Your part is the upper front panel of a mammoth's trunk. It hangs from the head by two links and carries the lower trunk by two more, with a decorative ridge on its front. The parts below weigh a few grams; knocks from play are the real load.

With x from the middle and z from the ground, the upper links have pegs at z = 62 and the lower ones at z = 43.5, all at x = ±4.2. Each peg is 5 mm tall, 3 mm thick and 4 mm long. The ridge has a tab 8 mm tall, 3 mm thick and 3 mm long at x = 0, z = 53. All come from the front and must hold by hand pressure alone. The next panel starts at z = 36.5; keep a visible gap to it. Right above the panel, a plate of the head ends at z = 71; stay clear of it. 20,000 a year.

Five pegs come in from the front, so this is a flat panel with five upright slots. In 3 mm plywood the ridge's tab ends flush at the back, and the links' pegs show by 1 mm. The slots are 2.9 mm wide and 0.1 mm shorter than the pegs, which makes them tight without glue. They are routed, and their corners are relieved so that square pegs go home.

The panel is 19 mm wide over most of its height. After the reliefs, that leaves more than 3 mm of wood outside each link's slot, and 5 mm between the two of a pair, so a knock has something to work against. It narrows to 17 mm at the top.

It runs from z = 38.5 to 70, which is 1 mm short of the head's plate. The lower edge is 2 mm above the next panel, for the gap, and still leaves more than 2 mm of wood under the lowest slots.

The part in CadQuery (millimetres):

```python
"""Upper trunk plate, drawn lying flat: y is the height above the ground, and z goes through the sheet, with the front at +z."""

import math

import cadquery as cq

PLY = 3
TIGHT = 0.1  # slots and mortises are this much under the thickness that the sheet is sanded to
SLOT = PLY - TIGHT
RELIEF_R = 0.8  # a 1.5 cutter clears each square inside corner
SIDES = (1, -1)  # left, right
LINK_X = 4.2
LINK_PEG = 5
LINK_PEG_Z = (77.4, 62, 43.5, 30.5)
TRUNK_TAB_Z = 53
TRUNK_TAB = 8


def cut_mortises(plate, places, length):
    """Tight upright holes for tabs of that length."""
    height = length - TIGHT
    holes = cq.Workplane("XY").pushPoints(places).rect(SLOT, height).extrude(PLY, both=True)
    return relieve_corners(plate.cut(holes), places, height)


def relieve_corners(plate, places, height):
    """Clears out each square inside corner, so that the piece that meets it can seat."""
    inset = (RELIEF_R - 0.03) / math.sqrt(2)
    dx, dy = SLOT / 2 - inset, height / 2 - inset
    centres = [(x + i * dx, y + j * dy) for x, y in places for i in SIDES for j in SIDES]
    reliefs = cq.Workplane("XY").pushPoints(centres).circle(RELIEF_R).extrude(PLY, both=True)
    return plate.cut(reliefs)


def mirrored(x, y):
    return [(side * x, y) for side in SIDES]


right = [(8.5, 70), (9.5, 62), (9.5, 48), (9, 38.5)]
left = [(-x, y) for x, y in right[::-1]]

trunk = (
    cq.Workplane("XY")
    .moveTo(*right[0])
    .spline(right[1:], includeCurrent=True)
    .lineTo(*left[0])
    .spline(left[1:], includeCurrent=True)
    .close()
    .extrude(PLY / 2, both=True)
)
trunk = cut_mortises(trunk, [place for z in LINK_PEG_Z[1:3] for place in mirrored(LINK_X, z)], LINK_PEG)
trunk = cut_mortises(trunk, [(0, TRUNK_TAB_Z)], TRUNK_TAB)

result = trunk
```
